A spring-tape whip on a satellite needs a root that holds it upright and connects it to the radio.

- Datum: the seat in the plastic foot, z up. Above it is a 12.1 mm bore, 26 mm deep.
- Below is a keyhole 8 mm long: 7.1 mm in diameter, with a flat 2.65 mm from the axis on the +x side.
- The tape is 10 mm wide and 0.12 mm thick. Its lower end is at z = 13 and it is clamped over 16 mm, with holes for M2.5 screws at z = 17 and 24. It faces +x and must keep that direction.
- Under the foot, an M4 solder lug (0.5 mm), a washer (0.8 mm) and a lock nut (5 mm) have to be clamped without squeezing plastic.
- Good contact at 145.9 MHz; vacuum; 10 g at launch.
- Make four a year.

The piece is a conductor, a clamp and a key in one. Brass C360 turns and threads easily, takes solder-lug contact well, and gets 3 µm of nickel.

The body is 12 mm in diameter and 29 mm long. Its upper 16 mm is milled away to the centre line, which gives the tape a flat with 6 mm of brass behind it. The two M2.5 holes go right through, so no air is trapped. The screw heads lie in the milled-away half, clear of the bore's wall.

Below the shoulder, the 7 mm shank is 8.1 mm long (+0.05, -0), so it stands 0.1 mm proud of the foot. The lug is wider than the keyhole: with a shank of just 8 mm and a foot only 0.05 mm too long, the nut would squeeze plastic, which creeps and lets the contact go slack. The foot's designer is asked to hold the foot to 8 ± 0.05 mm there. Then the lug lands on brass, with 0.05 mm of end play at least and 0.2 mm at most. The shank's flat, 2.6 mm from the axis, faces the same way as the tape's and sets the direction. The M4 tail is 8.5 mm long: 6.3 mm for lug, washer and nut, and 2.2 mm to spare.

The part in build123d (millimetres):

```python
"""Whip ferrule. Two screws clamp the tape on its flat. The shank passes right through the base and stands a little proud, so that the nut on its M4 tail clamps the lug on metal."""

from build123d import *

TAPE_HOLES = (4, 11)
TAPE_HELD = 16
BASE_SEAT = 2
SPIGOT_L = 6
FERRULE_D = 12
FERRULE_L = 29
FERRULE_TAIL = 16.6
SHANK_D = 7
SHANK_FLAT = 2.6
SHANK_PROUD = 0.1  # beyond the foot, so that the lug never lands on plastic
SHANK_L = BASE_SEAT + SPIGOT_L + SHANK_PROUD  # +0.05, -0
LEAD_IN = 0.5
DOWN = (Align.CENTER, Align.CENTER, Align.MAX)


def turn_section(*points):
    """Half a section through the z axis, as (diameter, z)."""
    with BuildSketch() as section:
        Polygon(*[(d / 2, z) for d, z in points], align=None)
    face = section.sketch.face()
    return Plane.XZ * (face if face.normal_at().Z > 0 else -face)


FERRULE_SCREWS = [FERRULE_L - TAPE_HELD + x for x in TAPE_HOLES]

with BuildPart() as part:
    c = LEAD_IN
    revolve(turn_section((0, -FERRULE_TAIL), (4 - 2 * c, -FERRULE_TAIL), (4, c - FERRULE_TAIL), (4, -SHANK_L), (SHANK_D - c, -SHANK_L), (SHANK_D, c / 2 - SHANK_L), (SHANK_D, 0),
                         (FERRULE_D - 2 * c, 0), (FERRULE_D, c), (FERRULE_D, FERRULE_L - c), (FERRULE_D - 2 * c, FERRULE_L), (0, FERRULE_L)), Axis.Z)
    for x, top, length in ((0, FERRULE_L, TAPE_HELD), (SHANK_FLAT, 0, SHANK_L)):
        with Locations((x, 0, top)):
            Box(FERRULE_D, 2 * FERRULE_D, length, align=(Align.MIN, Align.CENTER, Align.MAX), mode=Mode.SUBTRACT)
    with Locations(*[Pos(0, 0, z) * Rot(0, 90, 0) for z in FERRULE_SCREWS]):
        Cylinder(2.5 / 2, FERRULE_D, align=DOWN, mode=Mode.SUBTRACT)

result = part.part
```
